In a snow thrower's travel drive, an aluminium disc spins at about 1,000 rpm on a ball bearing behind a steel bracket. This part is the fixed axle between the two.

- Datum: the bracket's face on the disc's side. The bracket is 3 mm thick, with a 10.2 mm hole; an M10 flange lock nut, 9 mm high, goes on its far side.
- The bearing is a 6203: bore 17 mm, width 12 mm, inner ring 24.4 mm across. It is pressed on and must not creep.
- The disc's back is flush with the bearing's face toward the bracket, and must run clear of the bracket.
- A friction wheel presses on the disc with up to 250 N, as far as 63 mm from the axis.
- Dry, but cold and damp in storage.
- Yearly need: 50,000.

The worst load is the tilt: 250 N at 63 mm is about 16 Nm on the joint with the bracket. A plain M10 stud in a hole would take it all in bending, so I put a 22 mm collar against the sheet and let the nut's clamping carry it. With 15 kN in the thread the collar stays closed up to about 15 kN x 22 mm / 8 = 41 Nm.

A pin that is round all over can't be tightened that far: 15 kN takes about 0.2 x 10 mm x 15 kN = 30 Nm on the nut, and a lock nut drags on the thread before the collar grips, so the pin would turn with it. The seat's free end therefore has a hexagon socket, 8 mm across flats and 6 mm deep, to hold it by; it is formed with the rest. The disc covers the socket, so the nut is tightened before the disc goes on.

The collar is 2.5 mm thick, which is also the disc's running gap. At 22 mm it touches only the bearing's inner ring.

The stud is 13 mm long: 3 mm for the bracket and 10 mm for the nut. The seat is 17.01 mm across and 12 mm long, for a press fit, with a 0.5 mm chamfer to start the bearing.

A headed shape like this, at this volume, is cold formed from C45 with a rolled thread, then zinc plated. Only the seat is ground.

The model, in CadQuery:

```python
"""Disc pin."""

import cadquery as cq

SEAT = 17
BEARING_W = 12
DISC_COLLAR = 2.5
DISC_STUD = 13
DISC_SEAT = SEAT + 0.01  # m5
SOCKET_AF = 8  # hexagon that holds the pin while its nut is tightened
SOCKET_DEPTH = 6

result = (
    cq.Workplane("XY")
    .workplane(offset=-DISC_STUD)
    .circle(5)
    .extrude(DISC_STUD)
    .faces("<Z")
    .chamfer(0.8)
)

collar = cq.Workplane("XY").circle(11).extrude(DISC_COLLAR)

seat = (
    cq.Workplane("XY")
    .workplane(offset=DISC_COLLAR)
    .circle(DISC_SEAT / 2)
    .extrude(BEARING_W)
    .faces(">Z")
    .chamfer(0.5)
    .faces(">Z")
    .workplane()
    .polygon(6, 2 * SOCKET_AF / 3**0.5)  # takes the size across corners
    .cutBlind(-SOCKET_DEPTH)
)

result = result.union(collar).union(seat)
```
